Two of these carry a lifting cylinder on top of a cabinet; with 30 cabinets a year that makes 60.

Each beam spans 950 mm between two roof rails of 40 mm square steel tube, with its top flush with theirs. The pair is 240 mm apart between centres. The cylinder stands on an aluminium plate lying across both. Above each beam the plate has two M8 threads, open only at its underside, on the beam's centreline and 55 mm either side of midspan. Short cross-members join the beams 60 mm either side of midspan.

Normally the pair carries 975 N, of which the cylinder and its plate are 110 N. If the lift jams, the cylinder pushes down with 4,420 N on top of that 110 N, shared equally. Keep within 80 mm below roof level, because the lift comes up underneath.

The jam decides this beam. Reckoned at the screws, 1,133 N acts 420 mm from each end, so with hinged ends the moment is 476 N m.

I use 40 × 40 × 2 tube in S235, like the rails it welds to, sawn to 950 mm and drilled in a jig. The plate's threads open downwards, so the screws must come up from inside the beam. The top wall has 9 mm holes for M8. Opposite them, the bottom wall has 18 mm holes that let the 13 mm screw heads and the key through.

Those holes cost strength. The section modulus falls from 3,470 to about 2,310 mm³, and the stress reaches 206 MPa against a yield of 235. The welded ends lower it, and in normal lifting it is about 44 MPa. I accept that for a rare jam; a bigger access hole would not be wise.

CAD program (OpenSCAD, mm):

```openscad
// Roof beam, drawn along Z with midspan at the origin; its top wall faces +X.

$fn = 96;

RIGHT = 1;
LEFT = -1;
BOTH = [-1, 1];
CLEARANCE = 9;
TUBE = 40;
TUBE_WALL = 2;
TUBE_R = 4;
BAY = 950;
HALF = TUBE / 2;
MOUNT_SCREW_Y = 55;
MOUNT_ACCESS_D = 18;
MOUNT_STATIONS = [for (j = BOTH) j * MOUNT_SCREW_Y];
eps = 0.1;

module wall_bores(face, stations, d) {
    for (s = stations)
        translate([face * (HALF - TUBE_WALL / 2), 0, s])
            rotate([0, 90, 0])
                cylinder(d = d, h = TUBE_WALL + 2 * eps, center = true);
}

module rounded_square(size, r) {
    offset(r = r)
        square(size - 2 * r, center = true);
}

module roof_beam() {
    difference() {
        linear_extrude(height = BAY, center = true)
            difference() {
                rounded_square(TUBE, TUBE_R);
                rounded_square(TUBE - 2 * TUBE_WALL, TUBE_R - TUBE_WALL);
            }
        wall_bores(RIGHT, MOUNT_STATIONS, CLEARANCE);
        wall_bores(LEFT, MOUNT_STATIONS, MOUNT_ACCESS_D);
    }
}

roof_beam();
```
